- Keeps a turning cuff from sliding back along an arm tube.
- Tube: 40 mm outside, straight here. The collar's working face belongs 42.4 mm from the tube's end; a plug with a 54 mm rim closes that end.
- The cuff's plastic sleeve lies between them: 44 outside, 42 long. Round it runs a 1.5 mm strap, 38 wide, which must not climb over the collar.
- The tube rises toward its end by up to 27°, so a 172 N hanging load pushes on the collar with about 78 N.
- The operator's hand passes close by.
- Yearly need: 120.

78 N is little, so the shape follows from the strap and the hand. The strap's outside is 47 mm across. I give the collar a 54 mm rim, to match the end plug, and it stands 3.5 mm proud of the strap.

The working face is flat, and the rim is 2 mm wide. Behind it a cone runs down to 43 mm over the next 4 mm, so a hand or sleeve slides over it instead of catching. Left sharp, the rim would still have two edges within the hand's reach, and the one at the working face would be a square corner 3.5 mm proud of the strap. So I round both to 0.5 mm, which leaves 3 mm of flat face above the strap to stop it.

It is 6 mm long with a 40.2 bore, and bonded on. That gives about 750 mm² of adhesive at 0.1 MPa, so it needs no screw or hole in the tube. I turn it from 6061-T6 tube, part it off and anodise it black.

The part in build123d (millimetres):

```python
"""Tip collar. z = 0 is its working face, 42.4 from the tube's end, and +z points to that end."""

from math import radians, sin, tan
from build123d import *

TUBE_D = 40
TIP_RIM = 54


def outline(points, plane=Plane.XY):
    """A face through corners (x, y) or (x, y, radius)."""
    corners = []
    for before, here, after in zip([points[-1], *points], points, [*points[1:], points[0]]):
        p, a, b = (Vector(q[0], q[1]) for q in (here, before, after))
        a, b = (a - p).normalized(), (b - p).normalized()
        r, half = here[2] if len(here) > 2 else 0, radians(a.get_angle(b)) / 2
        corners.append([p + a * (r / tan(half)), p + (a + b).normalized() * (r / sin(half) - r), p + b * (r / tan(half))] if r else [p])
    edges = []
    for here, after in zip(corners, [*corners[1:], corners[0]]):
        if len(here) == 3:
            edges.append(Edge.make_three_point_arc(*here))
        if (after[0] - here[-1]).length > 1e-6:
            edges.append(Edge.make_line(here[-1], after[0]))
    face = Face(Wire(edges))
    return plane * (face if face.normal_at().Z > 0 else -face)


COLLAR_L = 6
COLLAR_PROFILE = [(TUBE_D + 0.2, -COLLAR_L), (TUBE_D + 3, -COLLAR_L), (TIP_RIM, -2, 0.5), (TIP_RIM, 0, 0.5), (TUBE_D + 0.2, 0)]  # the rim is rounded for the hand
profile = COLLAR_PROFILE

with BuildPart() as part:
    with BuildSketch(Plane.XZ):
        add(outline([(p[0] / 2, *p[1:]) for p in profile]))
    revolve(axis=Axis.Z)

result = part.part
```
